- Cross member of a sprung wheel arm: two coil springs press down on it and so load the wheel.
- It spans between two steel cheeks whose inner faces are 478 mm apart.
- Measured from the middle, the spring axes lie at ±190 mm. The springs are 70 mm outside and 52 mm inside.
- Each spring is centred by a steel sleeve that is let in on its axis, with a 36 mm spigot 14 mm long.
- An M16 rod passes each sleeve and tilts as the arm swings. At full droop a 50 mm washer on the rod catches the underside.
- Spring force: 1.7 kN at rest, 2.7 kN at full bump, each.
- 80 a year, indoors, close to the floor.

The springs press close to the ends, only 49 mm from the cheeks, so a flat bar is enough and a box section would only take height.

I laser cut it from S355, 478 × 70 × 15 mm, to fit between the cheeks and be welded there. The 70 mm width supports the whole coil. Two 36.3 mm holes at ±190 take the sleeves, with a little play for welding; 15 mm of thickness holds all of the 14 mm spigot, so nothing stands out below where the washer lands.

The weakest section is through a hole, where 33.7 mm of width is left. At full bump 2.7 kN × 49 mm gives 132 N m and 105 MPa, even if the welded ends are counted as free to turn. The load repeats with every floor joint, so I keep that margin under the 355 MPa yield.

The model, in CadQuery:

```python
"""Seat bar, drawn the right way up, with its underside at z = 0. x and y are measured from the wheel's steering axis, so its middle is at x = 0, y = -285."""

import cadquery as cq

SLAB = 15

ARM_X = 239
SPRING_Y = -285
SEAT_BAR_W = 70
SPRINGS = [(-190, SPRING_Y), (190, SPRING_Y)]
SLEEVE = [(36, 1 - SLAB, 0), (50, 0, 14)]


def make_seat_bar():
    return (
        cq.Workplane("XY")
        .center(0, SPRING_Y)
        .rect(2 * ARM_X, SEAT_BAR_W)
        .extrude(SLAB)
        .cut(
            cq.Workplane("XY")
            .pushPoints(SPRINGS)
            .circle((SLEEVE[0][0] + 0.3) / 2)
            .extrude(SLAB)
        )
    )


result = make_seat_bar()
```
